Four of these a year close both ends of a robot's pressure tube, at 100 m depth. One design serves both ends.

Datum: the tube's end face and axis, z into the tube, y up. The tube is 120 outside. Its bore is 115.4 to z 10, then tapers to 113.6 from z 12.5 to 30. Three M3 screws come in radially at z 5, at 90, 215 and 325 degrees. Outside, a cone with a 114 bore must centre on the cap, its end at z −4. A clamp ring's bead, 117.8 inside, lies from z −2.3 to −0.2.

M10 cable glands with inside nuts sit at (±28, −8) and (±14, 28). Two M10 units at (±13, −29) screw into the cap. All seal on 11 x 2 O-rings. M3 standoffs go inside at (±36, 19) and (±28, −31). An M6 eye bolt with a 13 shank, on the axis outside, takes 220 N.

The sea pushes in with 1.0 MPa. An 11 mm web over a 94 pocket, taken as simply supported, bends at 1.25 × (47/11)² = 23 MPa before the ports' stress raisers. In 6061-T6 that leaves good room.

It is turned, then the ports are milled and the piece anodised all over. The 113.5 plug has two grooves with a 107.8 floor for 3.5 cord, squeezed about 16 per cent.

No screw hole may break through, since each would be a leak. The pocket stays at 94 behind the radial screws, which leaves about 2 mm beyond the drill's point. The eye's thread needs 15 mm, more than the web has, so a 22 boss stands 10 proud. A 113.6 register centres the cone, and a 117.4 neck behind the flange takes the ring's bead.

CAD program (OpenSCAD, mm):

```openscad
// End cap.

$fn = 96;
eps = 0.01;

EDGE = 0.4;  // broken edges and lead-ins
MOUTH_D = 115.4;  // the O-rings pass the screw holes here without touching
MOUTH_L = 10;
SEAL_BORE = 113.6;
CAP_T = 11;
CAP_FLANGE = 4;
CAP_FLANGE_D = 119.2;
CAP_REGISTER = 113.6;
CAP_PLAY = 0.1;
CAP_SPIGOT = 28.5;
CAP_SEAT_D = 117.4;
CAP_NECK = 2.5;  // the neck behind the flange takes a bead of the cone ring
CAP_LEAD = 0.8;
CAP_BOSS_D = 22;  // for the eye bolt that anchors the tether, and by which either cap is drawn out
CAP_BOSS_H = 10;
EYE_TAP = 15;
CAP_END = -CAP_T - CAP_BOSS_H;
CAP_GROOVES = [13.5, 20.8];  // ISO 3601 grooves for 3.5 cord, stretched 2.6 % and squeezed 16 %
CAP_GROOVE_W = 4.8;
CAP_GROOVE_D = 107.8;
CAP_POCKET = 94;
CAP_SKIRT = 102;
CAP_STEP = 9;
CAP_SCREW_Z = 5;
CAP_SCREW_ANGLES = [90, 215, 325];  // uneven, so that cap and rack go in one way only
TAP_DEPTH = 7;  // blind M3 holes
THICK_PORTS = [[-28, -8], [28, -8]];  // thruster cables
THIN_PORTS = [[-14, 28], [14, 28]];  // signal cables
TAPPED_PORTS = [[-13, -29], [13, -29]];  // vent plug and relief valve in the front cap, charging socket and main switch in the rear one
POSTS = [[-36, 19], [36, 19], [-28, -31], [28, -31]];  // the rack's standoffs
EYE_M = 6;
PORT_M = 10;
PORT_HOLE = 10.2;
PORT_PLAIN = 4;
PORT_RECESS = 15.2;  // seat of an O-ring 11 x 2
PORT_RECESS_H = 1.6;

// Places round the z axis, each looking outward.
module radial(radius, z, angles) {
    for (a = angles)
        rotate([0, 0, a]) translate([radius, 0, z]) rotate([0, 90, 0]) children();
}

// A blind hole below z = 0 that ends in the drill's point.
module drilled(d, depth) {
    rotate_extrude()
        polygon([[0, eps], [d / 2, eps], [d / 2, -depth], [0, -depth - 0.3 * d]]);
}

// M3, tapped TAP_DEPTH deep, with the tap drill's run-out below.
module blind_m3() {
    rotate_extrude()
        polygon([[0, eps], [1.5, eps], [1.5, -TAP_DEPTH], [1.25, -TAP_DEPTH],
                 [1.25, -TAP_DEPTH - 0.8], [0, -TAP_DEPTH - 1.55]]);
}

// A hole of diameter d and height h, up from the outer face.
module bore(d, h) {
    translate([0, 0, -CAP_T - eps]) cylinder(d = d, h = h + eps);
}

CAP_OUTSIDE = [
    [CAP_BOSS_D / 2 - EDGE, CAP_END],
    [CAP_BOSS_D / 2, CAP_END + EDGE],
    [CAP_BOSS_D / 2, -CAP_T],
    [CAP_REGISTER / 2 - 1, -CAP_T],
    [CAP_REGISTER / 2, 1 - CAP_T],
    [CAP_REGISTER / 2, -CAP_FLANGE],
    [CAP_FLANGE_D / 2 - CAP_LEAD, -CAP_FLANGE],
    [CAP_FLANGE_D / 2, CAP_LEAD - CAP_FLANGE]
];
CAP_PLUG = [
    [CAP_FLANGE_D / 2, -CAP_NECK],
    [CAP_SEAT_D / 2, -CAP_NECK],
    [CAP_SEAT_D / 2, 0],
    [MOUTH_D / 2 - CAP_PLAY, 0],
    [MOUTH_D / 2 - CAP_PLAY, MOUTH_L - 1],
    [(SEAL_BORE - CAP_PLAY) / 2, MOUTH_L],
    [(SEAL_BORE - CAP_PLAY) / 2, CAP_SPIGOT - 1],
    [(SEAL_BORE - CAP_PLAY) / 2 - EDGE, CAP_SPIGOT]
];
CAP_INSIDE = [
    [CAP_SKIRT / 2 + EDGE, CAP_SPIGOT],
    [CAP_SKIRT / 2, CAP_SPIGOT - EDGE],
    [CAP_SKIRT / 2, CAP_STEP + 4],
    [CAP_POCKET / 2, CAP_STEP],
    [CAP_POCKET / 2, 0]
];
EYE_DRILL = [EYE_M - 1, EYE_TAP + 1.6];

module cap() {
    difference() {
        rotate_extrude($fn = 360) difference() {
            polygon(concat([[0, CAP_END]], CAP_OUTSIDE, CAP_PLUG, CAP_INSIDE, [[0, 0]]));
            for (z = CAP_GROOVES)
                translate([CAP_GROOVE_D / 2, z]) square([5, CAP_GROOVE_W]);
        }
        for (p = concat(THICK_PORTS, THIN_PORTS)) translate(p) {
            bore(PORT_HOLE, CAP_T + eps);
            bore(PORT_RECESS, PORT_RECESS_H);
        }
        for (p = TAPPED_PORTS) translate(p) {
            bore(PORT_M, CAP_T + eps);
            bore(PORT_HOLE, PORT_PLAIN);
            bore(PORT_RECESS, PORT_RECESS_H);
        }
        translate([0, 0, CAP_END]) {
            translate([0, 0, -eps]) cylinder(d = EYE_M, h = EYE_TAP + eps);
            rotate([180, 0, 0]) drilled(EYE_DRILL[0], EYE_DRILL[1]);
        }
        for (p = POSTS) translate(p) blind_m3();
        radial(MOUTH_D / 2 - CAP_PLAY, CAP_SCREW_Z, CAP_SCREW_ANGLES) blind_m3();
    }
}

cap();
```
